- Flat base of a dished grey wheel cover; it lets the cover be screwed to the robot's side panel and taken off for wheel work.
- Datum: the wheel cover's centre, x forward, y up.
- Cover: 3 mm ASA, radius 212, cut off flat at y = -98 with 24 mm corners. Its rim, about 4 mm wide, lands on the ring along that outline. Over each screw it has a 10 mm opening for the head and the key.
- Side panel behind: flat, with flush M4 nuts at radius 199, at 54, 119, 131, 197 and 337 degrees.
- The panel's opening for the wheel bolts, 170 mm across and centred at (0, 20), stays clear.
- Neighbouring skirts begin at radius 214.
- Load: a hand pulling at the cover. Spray and sun.
- Two on each robot, 400 a year.

The cover's sloping rim is only 4 mm wide, too narrow for screws, so a flat ring is bonded under it. Laser-cutting it from the same 3 mm grey ASA sheet gives it the cover's colour and its expansion in the sun, and needs no tool.

The outside follows the cover's outline exactly. The band is 26 mm wide, which puts the 4.5 mm screw holes in its middle with 10.8 mm of material on each side. Along the flat lower edge a straight bar, also 26 mm high, closes the ring. Its top lies at y = -72, 7 mm below the opening for the wheel bolts.

The ring is flat and has no front or back, so one cut shape serves both sides of the robot, turned over.

The model, in CadQuery:

```python
"""Cover ring. The origin lies 35 mm below the wheel cover's centre; x forward, y up."""

import math
import cadquery as cq

WALL = 3  # ASA sheet
DRUM_Z = 155
SKIRT_Z = 92  # lower edge of the body
DISC_Z = 190
DISC_R = 212
DISC_SCREW_R = 199
DISC_SCREW_ANGLES = (54, 119, 131, 197, 337)
DISC_RING_W = 26
CLEAR = {3: 3.4, 4: 4.5, 5: 5.5, 6: 6.6, 8: 9, 10: 11}
FAR = 2000


def sin(degrees):
    return math.sin(math.radians(degrees))


def cos(degrees):
    return math.cos(math.radians(degrees))


def polar(radius, angle):
    return radius * cos(angle), radius * sin(angle)


def on_side(x, z):
    """Turns x and a height over the floor into the program's x and y; the origin lies 155 mm over the floor."""
    return x, z - DRUM_Z


def cut_disc(radius, z):
    """A disc about the wheel cover's centre, cut off straight below height z."""
    above = cq.Workplane("XY").box(FAR, FAR, WALL, centered=(True, False, False)).translate((*on_side(0, z), 0))
    return cq.Workplane("XY").center(*on_side(0, DISC_Z)).circle(radius).extrude(WALL).intersect(above)


def disc_screws():
    return [(x, y + DISC_Z - DRUM_Z) for x, y in (polar(DISC_SCREW_R, a) for a in DISC_SCREW_ANGLES)]


outline = cut_disc(DISC_R, SKIRT_Z).edges("|Z").edges("<Y").fillet(24)
window = cut_disc(DISC_R - DISC_RING_W, SKIRT_Z + DISC_RING_W)
screws = cq.Workplane("XY").pushPoints(disc_screws()).circle(CLEAR[4] / 2).extrude(WALL)

result = outline.cut(window).cut(screws)
```
